**Carrying handle of an underwater cleaning robot**

- Lifts the robot out of the pool, guides it on a pole and anchors its floating cable.
- Datum: robot's centre axis; x forward, y left, z from the floor.
- Pivots: an 8 mm steel pin each side at x 2, z 138, standing out from a boss at y ±103.6 to y ±126.7. Nothing else keeps the pins from creeping outward.
- Swings 78°, from lying back to upright. A fixed stop ahead of each pivot, with its face at x 15 from z 132 to z 149, meets the handle's nose at both ends of the swing. Lying, it clears a deck up to z 129, which is no higher than z 123 at the pivots. Upright, it passes a lid 238.4 mm across at z 252.
- Pole adapter: two hooks for slots of 5 × 8 mm in the grip, at y ±24.
- Cable clip: M5 screw and nut on the right rear corner, near x −169, y −113, z 176.
- Load: 250 N at the grip. Wet hands, full sun.
- No further back than x −220. 1,500 a year.

Lifting pulls 250 N at the middle of a grip about 240 mm long. As a hollow section 17.5 mm wide with 3 mm walls and rounded top edges it sees about 250 × 240 / 4 / 800 = 19 MPa, which glass-filled polypropylene takes easily. It is moulded open from below, so there are no solid lumps to sink and water runs out. The cross ribs are 1.8 to 2.4 mm thick where they meet the top wall; the thickest, at the grip, may show there as faint sink marks.

Each end has two eye plates, some 3.8 mm thick and about 13 mm apart, which hold the handle square on its pin. Half the load on one pin gives about 2 MPa in them. The 8.3 mm bores are drilled from inside and stop at y 127.5. The outer wall stays whole and keeps the pins from falling out, but its inner face lies at y 130.5. Alone it would let a pin creep 3.8 mm, and so lose almost half of its 8.9 mm seat in the boss. The wall therefore has a 2 mm rib inside, behind each pin, that reaches in to y 128 and leaves 1.3 mm.

Behind the eyes the arms step out to y 121, so the upright handle passes the lid with about 2 mm to spare. The wall is thickened to 4 mm under the clip's nut. Two slots in the grip's top take the pole adapter.

The handle's top edges are rounded, and so are the grip's lower rims, by 1 mm. Left sharp, they would meet the fingers at about 70° on the side that is pulled. The cross ribs end 2 mm above the rims. The rounding runs out where the arms begin; the arms' lower rims stay sharp, as the hand doesn't close round them.

The model, in CadQuery:

```python
"""Handle."""

import math
import cadquery as cq

WALL = 3
PIVOT_X = 2
PIVOT_Z = 138
PIN_D = 8
HANDLE_SLOPE, HANDLE_NOSE_R, HANDLE_IN_Y = 12, 13, 104


def tan(angle):
    return math.tan(math.radians(angle))


def polar(r, angle, about=(0, 0)):
    return about[0] + r * math.cos(math.radians(angle)), about[1] + r * math.sin(math.radians(angle))


def bearing_of(a, b):
    return math.degrees(math.atan2(b[1] - a[1], b[0] - a[0]))


def outline(points, z, inset=0.0):
    """A wire at height z through counterclockwise corners (x, y), or (x, y, radius) where one is rounded, moved inward by the inset."""
    places = [cq.Vector(p[0], p[1], z) for p in points]
    up = cq.Vector(0, 0, 1)
    corners = []
    for k, (p, (_, _, *radius)) in enumerate(zip(places, points)):
        u = (p - places[k - 1]).normalized()
        v = (places[(k + 1) % len(places)] - p).normalized()
        inward = up.cross(u + v) * (1 / (1 + u.dot(v)))
        if radius:
            turn = 1 if u.cross(v).z > 0 else -1
            centre = p + inward * (turn * radius[0])
            r = turn * radius[0] - inset
            corners.append([centre - n * r for n in (up.cross(u), inward.normalized(), up.cross(v))])
        else:
            corners.append([p + inward * inset])
    edges = []
    for k, corner in enumerate(corners):
        if len(corner) == 3:
            edges.append(cq.Edge.makeThreePointArc(*corner))
        edges.append(cq.Edge.makeLine(corner[-1], corners[(k + 1) % len(corners)][0]))
    return cq.Wire.assembleEdges(edges)


def bar(a, b, w):
    """The corners of a straight band of width w."""
    angle = bearing_of(a, b)
    return [polar(w / 2, angle - 90, a), polar(w / 2, angle - 90, b), polar(w / 2, angle + 90, b), polar(w / 2, angle + 90, a)]


def slab(points, z0, z1, draft=0.0):
    """An outline drawn out from z0 to z1, which narrows on the way by the draft angle."""
    ends = [outline(points, z0), outline(points, z1, abs(z1 - z0) * tan(draft))]
    return cq.Workplane(obj=cq.Solid.makeLoft(ends, True))


def block(x0, x1, y0, y1, z0, z1, draft=0.0):
    return slab([(x0, y0), (x1, y0), (x1, y1), (x0, y1)], z0, z1, draft)


def both_sides(shape):
    return shape.union(shape.mirror("XZ"))


def handle_top(x):
    return PIVOT_Z + HANDLE_NOSE_R / math.cos(math.radians(HANDLE_SLOPE)) + (PIVOT_X - x) * tan(HANDLE_SLOPE)


HANDLE_CORNER, HANDLE_BACK = (-156, 139), (-201, 48)
HANDLE_UNDERSIDE = ((20, 133), (-105, 146), (-150, 155), (-215, 179))
ARMS_UNDERSIDE, GRIP_UNDERSIDE = ((20, 133), (-105, 146), (-215, 168)), ((-85, 131), (-215, 179))  # the same lines, drawn on past their crossing at x -150
GRIP_X, RIM_R, RIB_GAP = -120, 1, 2  # where the grip is joined to the arms, the radius of its lower rims, and the ribs' distance from them
CLIP_ANGLE = bearing_of(HANDLE_CORNER, HANDLE_BACK)
CLIP_Z, HANDLE_DRAFT = 176.5, 0.8
CLIP_SCREW = polar(29, CLIP_ANGLE, HANDLE_CORNER)


def handle_body(inset=0.0):
    """The handle's outside, or with an inset the room in it."""
    i, (cx, cy), (bx, by) = inset, HANDLE_CORNER, HANDLE_BACK
    nose = PIVOT_X + HANDLE_NOSE_R
    half = [(bx + i, by, 90 - i), (cx + 0.6 * i, cy - i, 40 - i), (nose + 5, 133 - i), (nose + 5, HANDLE_IN_Y + i), (-28 + 0.4 * i, HANDLE_IN_Y + i, 6 - i),
            (-45 + 0.4 * i, 121 + i, 14 + i), (cx + 11 - 0.6 * i, 121.5 + i, 28 + i), (bx + 19 - i, by - 5, 70 + i)]
    plan = [*((x, -y, *r) for x, y, *r in half), *reversed(half)]
    above = (
        cq.Workplane("XZ")
        .polyline([(-230, handle_top(-230) - i), (40, handle_top(40) - i), (40, 300), (-230, 300)])
        .close()
        .extrude(170, both=True)
    )
    body = slab(plan, 128, 205, HANDLE_DRAFT).cut(above)
    body = body.faces(">Z").edges().filter(lambda e: e.Center().x < nose).fillet(4.5 - i)
    r = HANDLE_NOSE_R - i
    end = (
        cq.Workplane("XZ")
        .moveTo(PIVOT_X + r, 120)
        .lineTo(PIVOT_X + r, PIVOT_Z)
        .threePointArc(polar(r, 40, (PIVOT_X, PIVOT_Z)), polar(r + 0.05, 76, (PIVOT_X, PIVOT_Z)))
        .lineTo(PIVOT_X, 170)
        .lineTo(40, 170)
        .lineTo(40, 120)
        .close()
        .extrude(150, both=True)
    )
    return body.cut(end)


def under_handle(lift=0.0, line=HANDLE_UNDERSIDE):
    points = [*((x, z + lift) for x, z in line), (-215, 100), (line[0][0], 100)]
    return cq.Workplane("XZ").polyline(points).close().extrude(170, both=True)


def handle_grip():
    """The hollow grip with its lower rims rounded; the arms' underside cuts the rounding off before the grip's end."""
    (x0, z0), (x1, z1) = GRIP_UNDERSIDE

    def on_rim(p):
        return abs(z0 + (p.x - x0) * (z1 - z0) / (x1 - x0) - p.z) < 0.01

    grip = (
        handle_body()
        .cut(handle_body(WALL))
        .cut(block(GRIP_X, 40, -170, 170, 110, 210))
        .cut(under_handle(line=GRIP_UNDERSIDE))
    )
    return (
        grip.edges()
        .filter(lambda e: e.Center().x < GRIP_X - 1 and all(on_rim(e.positionAt(t)) for t in (0, 0.5, 1)))
        .fillet(RIM_R)
    )


def clip_place():
    """On the handle's right corner: z points out of the wall, y upward."""
    x, y = polar((128 - CLIP_Z) * tan(HANDLE_DRAFT), CLIP_ANGLE - 90, CLIP_SCREW)
    nx, ny = polar(1, CLIP_ANGLE - 90)
    return cq.Workplane(cq.Plane(origin=(x, -y, CLIP_Z), xDir=(ny, nx, 0), normal=(nx, -ny, tan(HANDLE_DRAFT))))


HANDLE_BORE, HANDLE_BORE_END = PIN_D + 0.3, 127.5
CLIP_HOLE_D = 5.3
CLIP_WALL = 4


def handle_moulding():
    pivot = (PIVOT_X, PIVOT_Z)
    eye = (
        cq.Workplane("XZ", origin=(0, 100, 0))
        .moveTo(PIVOT_X - 11.3, handle_top(PIVOT_X - 11.3) - 1.5)
        .lineTo(*polar(11, 180, pivot))
        .threePointArc(polar(11, 270, pivot), polar(11, 0, pivot))
        .threePointArc(polar(11.4, 40, pivot), polar(11.5, 78, pivot))
        .close()
        .extrude(-30)
    )
    ribs = [((-20, 100), (-20, 140)), ((-60, 100), (-60, 140)), ((-100, 100), (-100, 145)), ((-135, 110), (-145, 145)), ((-160, 76), (-195, 92)), ((-175, 36), (-210, 36))]
    inner = handle_body(1.5).cut(under_handle(RIB_GAP))
    handle = (
        handle_body()
        .cut(handle_body(WALL))
        .cut(block(-220, GRIP_X, -170, 170, 110, 210))
        .union(handle_grip())
    )
    for a, b in ribs:
        handle = handle.union(both_sides(slab(bar(a, b, 2.6), 200, 130, 0.5).intersect(inner)))
    seat = clip_place().workplane(offset=-CLIP_WALL).rect(16, 60).extrude(CLIP_WALL - 1)
    handle = handle.union(seat.intersect(inner))  # seat of the clip's nut
    stop = block(PIVOT_X - 1.1, PIVOT_X + 1.1, HANDLE_BORE_END + 0.35, 133, 155, 130, 0.5)
    handle = handle.union(both_sides(stop.intersect(handle_body(1.5))))  # stops a pin that creeps outward, at y 128
    handle = handle.cut(under_handle(line=ARMS_UNDERSIDE))
    for y in (HANDLE_IN_Y + 0.7, 121.4):
        handle = handle.union(both_sides(eye.intersect(block(-20, 20, y, y + 3.8, 155, 125, 0.6))))
    return handle.cut(both_sides(block(-196.5, -191.5, 20, 28, 180, 205)))  # the pole adapter clips in here


def make_handle():
    bore = (
        cq.Workplane("XZ", origin=(0, HANDLE_IN_Y - 2, 0))
        .center(PIVOT_X, PIVOT_Z)
        .circle(HANDLE_BORE / 2)
        .extrude(HANDLE_IN_Y - 2 - HANDLE_BORE_END)
    )
    clip_hole = clip_place().workplane(offset=-CLIP_WALL - 1).circle(CLIP_HOLE_D / 2).extrude(CLIP_WALL + 3)
    return handle_moulding().cut(both_sides(bore)).cut(clip_hole)


result = make_handle()
```
